This is the lower half of a tube clamp that holds a drone's motor on its boom. Each motor has two such clamps, and the year's need is 160.

Datum is the boom's axis. The boom is 35 mm in diameter, of carbon, and lined with metal here. The upper half is 8 mm thick along the boom and ends 0.5 mm above the axis. Two M4 screws pass it 23 mm to either side and go up into nuts whose threads lie from 23.1 to 26 mm above the axis. The screws are put in from below, in stock lengths of 45 or 50 mm; use the shorter.

At full thrust the motor lifts with 72 N, shared by the two clamps. The grip must also hold against vibration, after repeated motor changes. Dowels in the upper half set the position, so yours only has to squeeze. It sits in the rotor's wash, in rain and frost.

When the motor lifts, this half carries the boom: 36 N each, which is little. The screws' squeeze is the real load, so I want metal rather than nylon, which would creep and loosen. It is 6061-T6, milled from plate and faced to 8 mm, like the half above. Bare aluminium corrodes against wet carbon, so it is anodised all over, 0.015 mm thick and sealed, after drilling and deburring. About half of that film stands out from the metal, which narrows the bore by some 0.015 mm; the gap between the halves takes this up. The half above grips the same carbon, so I ask its designer for the same finish.

The clamp stops 0.5 mm short of the axis. This leaves 1 mm between the halves, so the screws draw on the boom and not on each other.

Screw length sets the ears' height. With their seats 17 mm below the axis, a 45 mm screw ends 28 mm above it, right through the nut. Seats at 21 mm would end it at 24 mm, with under 1 mm of thread.

The back can't be that low: it follows a 21 mm radius, which leaves 3.5 mm under the 35 mm bore. Fillets of 3.5 mm join it to the ears. At 56 mm overall, the ears carry the whole of the 7 mm screw heads. The holes are 4.5 mm, drilled in a jig.

The part in CadQuery (millimetres):

```python
"""Motor clamp, drawn upside down: the boom's axis is the z axis, and +y points down from it. Anodised all over after drilling, against the carbon."""

import math

import cadquery as cq

M4_CLEAR = 4.5
CLAMP_GAP = 1
BOOM_D = 35
CLAMP_T = 8
CLAMP_W = 56
CLAMP_H = 21
CLAMP_EAR_H = 17
CLAMP_BOLT_Y = 23
RING_BLEND = 3.5

height = CLAMP_EAR_H

ears = (
    cq.Workplane("XY")
    .center(0, (height + CLAMP_GAP / 2) / 2)
    .rect(CLAMP_W, height - CLAMP_GAP / 2)
    .extrude(-CLAMP_T)
    .edges("|Z")
    .chamfer(1)
)

# Where the ears are lower than the back, the back is round.
half_chord = math.sqrt(CLAMP_H**2 - (CLAMP_GAP / 2) ** 2)
back = (
    cq.Workplane("XY")
    .moveTo(half_chord, CLAMP_GAP / 2)
    .threePointArc((0, CLAMP_H), (-half_chord, CLAMP_GAP / 2))
    .close()
    .extrude(-CLAMP_T)
)

clamp = (
    ears.union(back)
    .edges("|Z")
    .edges(cq.selectors.BoxSelector((-CLAMP_H, height - 0.1, -CLAMP_T), (CLAMP_H, height + 0.1, 0)))
    .fillet(RING_BLEND)
)

boom = cq.Workplane("XY").circle(BOOM_D / 2).extrude(-CLAMP_T)
bolts = (
    cq.Workplane("XZ")
    .pushPoints([(x, -CLAMP_T / 2) for x in (-CLAMP_BOLT_Y, CLAMP_BOLT_Y)])
    .circle(M4_CLEAR / 2)
    .extrude(-height)
)

result = clamp.cut(boom).cut(bolts)
```
